A small floor robot has two identical decks, 25 mm apart, with drives and battery between them. Design the deck; 20 are needed a year.

Datum: robot's middle, x right, y forward, mm.

- M3 standoffs: radius 47.5, at ±33° and ±150° from straight ahead.
- Caster stud M3: (0, 43), pushing up with 14 N.
- Motor plate tabs, 2.6 x 1.5: (±22.95, -0.75) and (±22.95, 9.75). Foot screws M3: (±9, -23.5), (±15.3, -28.5).
- Controller screws M2.5: (24.1, -31), (-24.1, -29.8), (19.05, 21), (-8.9, 21).
- Battery tray pegs, 2.8 diameter: (±9, -8.5), (±8.9, 21). Tie, 2.5 x 1: (±18.4, 15).
- A connector 5 x 2.5 x 14 passes flat at (0, -23.5).
- Wheels' inner faces: x = ±46.5.
- It turns about (0, -16) inside a 160 mm circle.
- Both decks together: at most 100 g.

The deck is a flat plate with many holes, so I laser-cut it from 1.5 mm aluminium 5052-H32. One profile carries the holes for both levels, which saves a second program and lets either blank go anywhere.

The outline is a 102 mm disc. Its front edge is 67 mm from the turning point, so it sweeps 134 mm. Flats 89 mm apart leave 2 mm to each wheel, and 10 mm radii take off the corners.

Round 3.2 mm holes serve the M3 and M2.5 screws, the pegs, the tie and the tabs. A 2.6 x 1.5 mm tab is 3.0 mm across its diagonal, so it enters with 0.2 mm to spare. A 19 x 6 mm slot passes the connector lying flat.

The caster pushes between standoffs 52 mm apart: 14 x 52/4 = 182 N mm. The strip there has 10.3 mm of net width, which gives about 47 MPa, well below yield. The remaining holes and slots are spare.

The part in build123d (millimetres):

```python
"""Deck."""

import math
from build123d import *

DECK_D = 102
DECK_W = 89  # across the two side flats
DECK_T = 1.5
M3_HOLE = 3.2
M2_HOLE = 2.2
RIM_R = 47.5  # circle of the curved slots and the standoffs
RIM_SLOTS = [(8, 26), (157, 172)]  # degrees from straight ahead, mirrored; they end short of the standoffs' own holes
STANDOFF_ANGLES = (33, -33, 150, -150)  # from straight ahead
CABLE_HOLE_D = 15
WINDOW = (23.5, 12)  # for a micro servo
WINDOW_AT = (-5, 31.5)
WINDOW_SCREWS = 28
CROSS = (15, 18, 6)  # across, along, width of the arms
CROSS_X = 16.3
CASTER_Y = 43  # the decks overhang the caster and take the bumps
DECK_HOLES = [(0, -RIM_R), (0, -41)]  # spare
DECK_SMALL_HOLES = [(34, 29.5), (36, 18.5), (36, 9.5), (30, -5)]  # spare, beside the boards; mirrored
DECK_SLOTS = [(10.5, -33.5, 14), (10.5, 12.5, 9), (0, 17, 9)]  # x, y, length; mirrored
LEAD_SLOT = (19, 6)  # the left motor's socket goes up through it lying flat, then out under the controller
LEAD_SLOT_AT = (0, -23.5)
EDGE_SLOT = (10, 1.6)  # for a tie, beside each wheel
EDGE_SLOT_AT = (41.5, -4.5)
AXLE_Y = -16
GEARBOX_X = 33.1  # the seam, from the robot's middle
CASE_H = 9.4  # each half
MOUNT_X = 20.5
TAB_PITCH = 10.5
FOOT_SCREWS = [(9, -23.5), (15.3, -28.5)]  # in the deck; mirrored
MOTOR_PLATE_X = GEARBOX_X - CASE_H - DECK_T  # its inboard face
UNO_Y = -45
UNO_HOLES = [(24.13, 13.97), (-24.13, 15.24), (19.05, 66.04), (-8.89, 66.04)]
TRAY_PEGS = [(9, -8.5), (-UNO_HOLES[3][0], UNO_HOLES[3][1] + UNO_Y)]  # in the deck; mirrored
TIE_AT = (18.4, 15)  # mirrored


def both_sides(points):
    """The points and their mirror images in x."""
    return sorted({(side * x, *rest) for x, *rest in points for side in (1, -1)})


def pair(x, y):
    """A point and its mirror image in y."""
    return [(x, y), (x, -y)]


def on_rim(angle):
    return RIM_R * math.sin(math.radians(angle)), RIM_R * math.cos(math.radians(angle))


def deck_outline():
    with BuildSketch() as deck:
        Circle(DECK_D / 2)
        Rectangle(DECK_W, DECK_D + 1, mode=Mode.INTERSECT)
        fillet(deck.vertices().filter_by(lambda v: abs(v.Y) > 1), 10)
        Circle(CABLE_HOLE_D / 2, mode=Mode.SUBTRACT)
        for first, last in RIM_SLOTS:
            for start in (90 + first, 90 - last):
                with BuildLine(mode=Mode.PRIVATE) as path:
                    CenterArc((0, 0), RIM_R, start, last - first)
                SlotArc(path.wire(), M3_HOLE, mode=Mode.SUBTRACT)
        keys = [(MOTOR_PLATE_X + DECK_T / 2, AXLE_Y + MOUNT_X + y) for _, y in pair(0, TAB_PITCH / 2)]
        board = [(x, y + UNO_Y) for x, y in UNO_HOLES]
        with Locations(*both_sides([*DECK_HOLES, *keys, *FOOT_SCREWS, *TRAY_PEGS, TIE_AT, board[2], (0, CASTER_Y)]), *board[:2], *map(on_rim, STANDOFF_ANGLES)):
            Circle(M3_HOLE / 2, mode=Mode.SUBTRACT)
        with Locations(*both_sides(DECK_SMALL_HOLES)):
            Circle(M2_HOLE / 2, mode=Mode.SUBTRACT)
        for x, y, length in both_sides(DECK_SLOTS):
            with Locations((x, y)):
                SlotOverall(length, M3_HOLE, rotation=90, mode=Mode.SUBTRACT)
        with Locations(LEAD_SLOT_AT):
            SlotOverall(*LEAD_SLOT, rotation=90, mode=Mode.SUBTRACT)
        with Locations(*both_sides([EDGE_SLOT_AT])):
            SlotOverall(*EDGE_SLOT, rotation=90, mode=Mode.SUBTRACT)
        with Locations(WINDOW_AT):
            RectangleRounded(*WINDOW, 0.8, mode=Mode.SUBTRACT)
            with GridLocations(WINDOW_SCREWS + 1, 0, 2, 1):
                Circle(M2_HOLE / 2, mode=Mode.SUBTRACT)
        with Locations(*both_sides([(CROSS_X, AXLE_Y)])):
            RectangleRounded(CROSS[0], CROSS[2], 0.8, mode=Mode.SUBTRACT)
            RectangleRounded(CROSS[2], CROSS[1], 0.8, mode=Mode.SUBTRACT)
    return deck.sketch


with BuildPart() as deck:
    extrude(deck_outline(), DECK_T)

result = deck.part
```
